The underside of a bench robot's cast foot needs a cover that keeps dust and fingers out of its wiring room. Measured from the foot's axis and bench face, the recess is 118 mm in diameter and 15 mm deep; its seat surrounds a 101 mm opening and has four M3 threads on a 110 mm circle, at 45° to the cable inlet. Nothing may reach the bench face, the cover carries no load beyond a hand's push, and 1,500 are needed a year for dry indoor use with occasional splashes.

The job is to close a flat opening, so a flat disc is enough. I laser cut it from 1.5 mm 5052-H32 aluminium, which needs no forming tool and resists splashes without paint. Tumbling takes off the sharp edge.

The disc is 117.4 mm in diameter, leaving 0.3 mm all round in the recess. It overlaps the 101 mm opening by 8.2 mm on each side, enough for a continuous sealing face. Bare metal would leave gaps between the screws, so a bead of flange sealant goes all round the seat, inside the screw holes. Four 3.4 mm holes on the 110 mm circle give the M3 screws room for position errors, with 2 mm of metal left outside each hole.

With the sheet against its seat, 13.5 mm remains to the bench face. Ordinary screw heads fit there, so the disc needs no countersinks. It is the same from both sides and can't be fitted upside down.

CAD program (build123d, mm):

```python
"""Base cover. z = 0 is its lower face, 13.5 mm above the bench face; +x points to the cable inlet."""

import math
from collections import namedtuple
from build123d import *

CLEARANCE = {2: 2.4, 3: 3.4, 4: 4.5, 5: 5.5, 8: 9}
COVER_R, COVER_SEAT, COVER_SCREW_R = 59, 15, 55
SHEET = 1.5


def polar(r, angle):
    return r * math.cos(math.radians(angle)), r * math.sin(math.radians(angle))


def spaced(count, first=None):
    """Angles of an even circle; by default it straddles +x."""
    return [(180 / count if first is None else first) + 360 * k / count for k in range(count)]


UP = (0, 0, 1)
Bore = namedtuple("Bore", "at along d depth thread sink reamed", defaults=(0, 0, False))


def axial(r, angles, z, along, d, depth, **more):
    return [Bore((*polar(r, a), z), along, d, depth, **more) for a in angles]


COVER_THREADS = axial(COVER_SCREW_R, spaced(4), COVER_SEAT, UP, 3, 9.5, thread=7.5)

with BuildPart() as cover:
    with BuildSketch():
        Circle(COVER_R - 0.3)
        with Locations(*[b.at[:2] for b in COVER_THREADS]):
            Circle(CLEARANCE[3] / 2, mode=Mode.SUBTRACT)
    extrude(amount=SHEET)

result = cover.part
```
